The rotating turret of a robot arm has an opening in its top, through which fitters reach the screws and cables of the first axis. This part closes it. Positions count from the middle of the opening.

- Opening: 148 × 120 mm, corners R20.
- Round it runs a rebate, 4.5 mm wide and 1.4 mm deep, with 2 mm foam that must be pressed flush with the face.
- Four M5 threads, 9 mm deep, at ±76 and ±60 mm.
- The machined top is 140 mm wide and reaches 92 mm back and 88.5 mm forward, where the casting steps up by as much as 3 mm.
- Hosed down and dusty: IP67.
- It is taken off by hand for service, so no edge may cut.
- Painted to match the turret; 500 a year.

Nothing here asks for a third dimension: the rebate is in the turret, so the lid can be a flat plate. It is laser cut from DC01 sheet, tumbled to take the sharpness off its edges, and powder coated.

At 174 × 136 mm with R8 corners it covers the rebate and the screws and stays inside the turret's top. The four 5.5 mm holes lie outside the foam, about 2.5 mm from the rebate's corners, so no screw makes a leak path.

Thickness matters more than it seems. The screws are 152 mm apart on the long sides, and between them only the plate's stiffness keeps the foam squeezed. Stiffness goes with the cube of thickness: 3.04 mm sheet bows about an eighth as much as 1.5 mm. That is cheaper than more screws, which would also slow every service.

The part in FreeCAD (millimetres):

```python
"""Turret lid."""

import FreeCAD as App
import Part
from FreeCAD import Vector

# this lid has no chamfer, its edges are tumbled
CLEAR = {3: 3.4, 4: 4.5, 5: 5.5, 6: 6.6, 8: 9, 10: 11, 16: 18, 20: 22}
LID_L = 174
LID_W = 136
LID_T = 3.04


def corners(a, b, at=(0, 0)):
    return [(at[0] + i * a, at[1] + j * b) for i, j in ((1, 1), (-1, 1), (-1, -1), (1, -1))]


def rounded(length, width, r, height):
    box = Part.makeBox(length, width, height, Vector(-length / 2, -width / 2, 0))
    upright = [e for e in box.Edges if abs(e.Length - height) < 1e-6]
    return box.makeFillet(r, upright)


LID_SCREWS = corners(LID_L / 2 - 11, LID_W / 2 - 8)


def rounds(spots, d, height):
    return [Part.makeCylinder(d / 2, height + 2, Vector(x, y, -1)) for x, y in spots]


def turret_lid():
    return rounded(LID_L, LID_W, 8, LID_T).cut(rounds(LID_SCREWS, CLEAR[5], LID_T))


result = turret_lid()
Part.show(result)
```
